Fingers and chips must be kept out of a short belt drive on the side of a linear module. The datum is the large pulley's axis; x points to the motor's axis, at 107.2 mm, and depth is from the mounting plate's face.

- Mounting plate: x = -41.5 to 154.5, 83 mm high; M3 threads at (-28.5, ±37) and (52, 0).
- Belt round the large pulley: 75 mm across.
- Motor pulley with its flanges: 42 mm across; it shifts up to 2 mm either way along x.
- Turning parts stand up to 31 mm out of the plate.
- At x = 52 the belt's runs pass 26 mm above and below the centre line.
- A hand may lean on it with 200 N.
- Depth at most 40 mm. 300 a year.

I hollow the cover from 6061-T6 plate. At 300 a year that avoids a casting tool.

Its outline matches the mounting plate, 196 x 83 mm, and it is 35 mm deep. The 3 mm roof leaves 32 mm inside, 1 mm more than the turning parts need. The room is 77 mm wide, which clears the belt by 1 mm. A 200 N hand in the middle of the roof gives about 33 MPa, taken as a strip as wide as its 77 mm span.

Round the large pulley the room is a half circle, so the two corners stay solid and take a screw each. The third screw goes through a 10 mm boss that stands between the belt's runs. All three heads are sunk 3.2 mm.

CAD program (FreeCAD, mm):

```python
"""Belt cover."""

import math

import FreeCAD as App
import Part
from FreeCAD import Vector

PLATE_L = 196
PLATE_H = 83
PLATE_END = PLATE_L - PLATE_H / 2
HOOD_H, HOOD_SCREWS = 35, [(-28.5, -37), (-28.5, 37), (52, 0)]
HOOD_WALL, HOOD_R, HOOD_BOSS = 3, 8, 10
BELT_ROOM = PLATE_H - 2 * HOOD_WALL
CLEAR = {3: 3.4, 4: 4.5, 5: 5.5, 6: 6.6}  # ISO 273 medium
HOOD_BORE = (6, 3.2)  # diameter, depth


def belt_room(end, radius, height):
    """The room round the short belt, with the boss of the middle screw standing in it."""
    r = BELT_ROOM / 2
    c = radius * (1 - math.sqrt(0.5))
    profile = Part.Wire([
        Part.LineSegment(Vector(0, -r, 0), Vector(end - radius, -r, 0)).toShape(),
        Part.Arc(Vector(end - radius, -r, 0), Vector(end - c, -r + c, 0), Vector(end, -r + radius, 0)).toShape(),
        Part.LineSegment(Vector(end, -r + radius, 0), Vector(end, r - radius, 0)).toShape(),
        Part.Arc(Vector(end, r - radius, 0), Vector(end - c, r - c, 0), Vector(end - radius, r, 0)).toShape(),
        Part.LineSegment(Vector(end - radius, r, 0), Vector(0, r, 0)).toShape(),
        Part.Arc(Vector(0, r, 0), Vector(-r, 0, 0), Vector(0, -r, 0)).toShape(),
    ])
    room = Part.Face(profile).extrude(Vector(0, 0, height))
    x, y = HOOD_SCREWS[-1]
    return room.cut(Part.makeCylinder(HOOD_BOSS / 2, height, Vector(x, y, 0)))


cover = Part.makeBox(PLATE_L, PLATE_H, HOOD_H, Vector(-PLATE_H / 2, -PLATE_H / 2, 0))
cover = cover.cut(belt_room(PLATE_END - HOOD_WALL, HOOD_R, HOOD_H - HOOD_WALL))
for x, y in HOOD_SCREWS:
    cover = cover.cut(Part.makeCylinder(CLEAR[3] / 2, HOOD_H, Vector(x, y, 0)))
    cover = cover.cut(Part.makeCylinder(HOOD_BORE[0] / 2, HOOD_BORE[1], Vector(x, y, HOOD_H - HOOD_BORE[1])))

result = cover.removeSplitter()
Part.show(result)
```
